Two of these seal the chambers of a laboratory vacuum pump, so 6,000 are needed a year. The part surrounds a woven nylon ply, 88 mm across and 0.3 mm thick, which carries the pressure. Its rim lies in a 92 mm recess and is clamped between flat faces from 74 to 82 mm diameter, with a 1.7 mm gap; four M5 screws on a 60 mm square pass through the rim. Its middle is clamped with the same gap between a rod and a 47 mm retainer, whose spigot is 31.9 mm across. The rod moves it 3 mm each way from flat at 1,400 rpm and leans up to 2.6°. It meets air, water and ethanol vapour, from 0.1 bar absolute to 2 bar gauge.

The rubber has to seal and bend, while the ply takes the load. Chloroprene stands water and ethanol vapour and bonds to the fabric. Compression moulding lays the ply between two sheets of raw rubber and cures them flat. The part is alike on both sides, so it can't be fitted upside down.

At 2 mm thick it is squeezed by 0.3 mm in both clamps, or 15%. It is 91 mm across, which leaves 0.5 mm all round for the squeezed rubber. The 31.6 mm hole grips the spigot and centres the part.

The screws stand inside the rim, so four notches 5.5 mm wide let them pass. They are open to the outside. At their inner ends about 2.7 mm of flat clamp remains, the narrowest place of the seal.

The part in CadQuery (millimetres):

```python
"""Diaphragm. Vulcanised flat round its ply, and alike on both sides. Drawn free, so that the leaning rod and retainer press into it"""

import math
import cadquery as cq

DIAPHRAGM_R = 45.5
DIAPHRAGM_T = 2
PLY_T = 0.3
SPIGOT_D = 32
HEAD_SCREWS = 60


def diaphragm_layer(radius, thickness):
    notches = (  # notches for the head screws
        cq.Workplane("XY")
        .polarArray(HEAD_SCREWS / math.sqrt(2) + 3, 45, 360, 4)
        .slot2D(6 + 5.5, 5.5)
        .extrude(thickness, both=True)
    )
    return (
        cq.Workplane("XY")
        .circle(radius)
        .circle(SPIGOT_D / 2 - 0.2)  # tight on the retainer's spigot
        .extrude(thickness / 2, both=True)
        .cut(notches)
    )


def make_diaphragm_ply():
    """Woven nylon; it carries the pressure, with about 7 N/mm at 2 bar."""
    return diaphragm_layer(DIAPHRAGM_R - 1.5, PLY_T)


diaphragm = diaphragm_layer(DIAPHRAGM_R, DIAPHRAGM_T).cut(make_diaphragm_ply())

result = diaphragm
```
